- Cross wall between the battery bay and the electrics bay of a battery vehicle; battery gas must not drift into the electrics.
- Position: rear face 328 mm from the vehicle's tail. x is from the centre line, z from the floor.
- Side walls: inner faces at x = ±197. Along each runs a ledge 20 mm wide, from z = 274 to 282. The lid's underside is at z = 282 and may rest on the wall.
- The battery tray's underside is at z = 33; its rear end is welded to the front face.
- Cable bundles pass at x = ±184, z = 208, 234 and 260, and battery leads at x = ±144, z = 248. Each needs a rubber grommet for a 20 mm hole in 3 mm sheet.
- The floor of the electrics bay, an 8 mm plate from z = 125 to 133, is welded to the rear face.
- Two lifting lugs stand on this floor and are welded to the rear face at x = ±80; each may carry 850 N, at a hole 23 mm behind the face.
- Two 23 kg batteries can slide against the front face.
- 300 a year.

A flat laser-cut wall does all of this once its cable holes and seams are sealed: 3 mm S235, the thickness that the grommets are made for, welded to the side walls and powder coated with the body.

It is 394 mm wide and starts at z = 33, level with the tray. Its sides stop at z = 274, under the ledges. Between them the middle rises to z = 282 and props the lid; it ends 1 mm short of each ledge so that the pieces go together without filing.

Eight 20 mm holes take the grommets, and there is no other hole. But the grommets' 15 mm bores stay open round the cables: a 6 mm battery lead leaves 148 mm² free, high in the bay, where hydrogen gathers. Once the cables are in, every bore must be packed with sealing putty, and so must the 1 mm gaps beside the ledges and the seams under them. The lid only lies on the wall's top edge: a gap of 0.2 mm along its 352 mm would leave 70 mm² open, at the very top. So a bead of the same putty goes along this edge each time before the lid is laid on. Until all this is done the wall does not keep the gas out. The outer holes leave only 3 mm of steel beside them. That is acceptable because this edge is welded to the side wall, but the grommets' lips are 23.5 mm across and come within 1.25 mm of it. From z = 195 up, the weld is therefore only a 10 mm stitch midway between the holes, at z = 221 and 247, and sealant closes the rest of the seam. The lugs' holes lie 23 mm behind the sheet, and 850 N × 23 mm = 20 N m would bend it; but the lugs stand on the 8 mm floor, where a strip 100 mm wide takes this at 18 MPa, and the sheet is left with a pull along itself. The batteries press across the sheet. Even with their full weight, 451 N, in the middle of its width, it bears 451 N × 394 mm / 4 = 44 N m, or 123 MPa over its 241 mm of height: about half the yield strength of S235. So it needs no bends or ribs.

The model, in CadQuery:

```python
"""Rear bulkhead. x from the centre line, z up from the floor; y runs forward from its rear face, which is 328 mm from the vehicle's tail."""

import cadquery as cq

WIDTH = 400
HEIGHT = 285
WALL = 3  # thickness of this wall, the side walls and the lid
INSIDE = WIDTH / 2 - WALL
UNDER_DECK = HEIGHT - WALL
FLOOR_Z = 33  # underside of bulkheads and battery tray
WALL_GROMMET = (20, 15)  # hole and bore
CABLE_X, CABLE_Z = 184, (208, 234, 260)  # three cable ways along each wall
WALL_WAYS = [(x, z) for x in (-CABLE_X, CABLE_X) for z in CABLE_Z]
LEDGE_W = 20
LEDGE_T = 8
POST_AT = (55, 100, 212)
BATTERY_X = 89
BATTERY_Z = FLOOR_Z + WALL
BATTERY_WAYS = [(side * (BATTERY_X + POST_AT[0]), BATTERY_Z + POST_AT[2]) for side in (-1, 1)]

# parts the batteries from the electrics
wall = (
    cq.Workplane("XZ")
    .polyline(
        [
            (-INSIDE, FLOOR_Z),
            (INSIDE, FLOOR_Z),
            (INSIDE, UNDER_DECK - LEDGE_T),
            (INSIDE - LEDGE_W - 1, UNDER_DECK - LEDGE_T),
            (INSIDE - LEDGE_W - 1, UNDER_DECK),
            (LEDGE_W + 1 - INSIDE, UNDER_DECK),
            (LEDGE_W + 1 - INSIDE, UNDER_DECK - LEDGE_T),
            (-INSIDE, UNDER_DECK - LEDGE_T),
        ]
    )
    .close()
    .pushPoints(WALL_WAYS + BATTERY_WAYS)
    .circle(WALL_GROMMET[0] / 2)
    .extrude(-WALL)
)

result = wall
```
